The cabinet has an opening of 380 × 657 mm at the front and another at the rear, in 2 mm welded steel sheet. A panel closes each, with a 3 mm gap all round. It needs something behind it to be screwed to and to seal against, at IP54.

Datum: middle of the opening's lower edge. The panel's M5 screws stand at x ±171 and at 21, 329 and 637 mm up. They go into blind rivet nuts with a 7 mm shank and a 10 mm head that stands 1.3 mm proud. Outside the screws runs a self-adhesive foam tape, 10 mm wide and 2 mm thick, along the panel's edge. Fitters reach in through the opening, so keep it as free as you can. 300 pieces a year.

One closed frame behind the opening gives the tape an unbroken face, with no joints at the corners to leak. It is laser cut from 3 mm DC01, welded in and coated with the cabinet. Its lap on the surrounding sheet lies outside the tape, where spot welds alone would let water in, so a bead of paintable seam sealant closes the lap all round before coating.

Its width is a sum. Outward, 7 mm laps behind the surrounding sheet for the weld. Inward, 28 mm takes the 3 mm gap, the 10 mm tape and the rivet nuts' heads, with 1 mm between tape and heads at the sides and 4 mm of steel beyond the heads. That makes the frame 394 × 671 mm outside and leaves 324 × 601 free for hands and tools.

Six 7 mm holes take the rivet nuts, which offer far more thread than 3 mm of sheet. Their proud heads also stop the panel when the foam is squeezed from 2 to 1.3 mm, so nobody can crush it by tightening harder.

CAD program (FreeCAD, mm):

```python
"""End lip. x runs from the opening's middle and y from the floor: the opening's lower edge, the brief's datum, lies at y = 163."""

import FreeCAD as App
import Part
from FreeCAD import Vector

RIVET_NUTS = {5: (7, 10, 1.3, 13), 8: (11, 12, 0, 17)}
HOOD_W = 380
LIP_T, LIP_LAP, LIP_W = 3, 7, 28  # the frame behind each panel
END_LOW, END_HIGH = 163, 820
END_SCREWS = [(s * 171, z) for s in (-1, 1) for z in (184, 492, 800)]


def end_door(grow, radius):
    """The opening at the front or the rear, grown all round."""
    w, h = HOOD_W + 2 * grow, END_HIGH - END_LOW + 2 * grow
    plate = Part.makeBox(w, h, LIP_T, Vector(-w / 2, END_LOW - grow, 0))
    corners = [e for e in plate.Edges if e.BoundBox.ZLength > LIP_T / 2]
    return plate.makeFillet(radius, corners)


holes = [Part.makeCylinder(RIVET_NUTS[5][0] / 2, LIP_T, Vector(x, y, 0)) for x, y in END_SCREWS]

result = end_door(LIP_LAP, 5).cut([end_door(-LIP_W, 8), *holes])
Part.show(result)
```
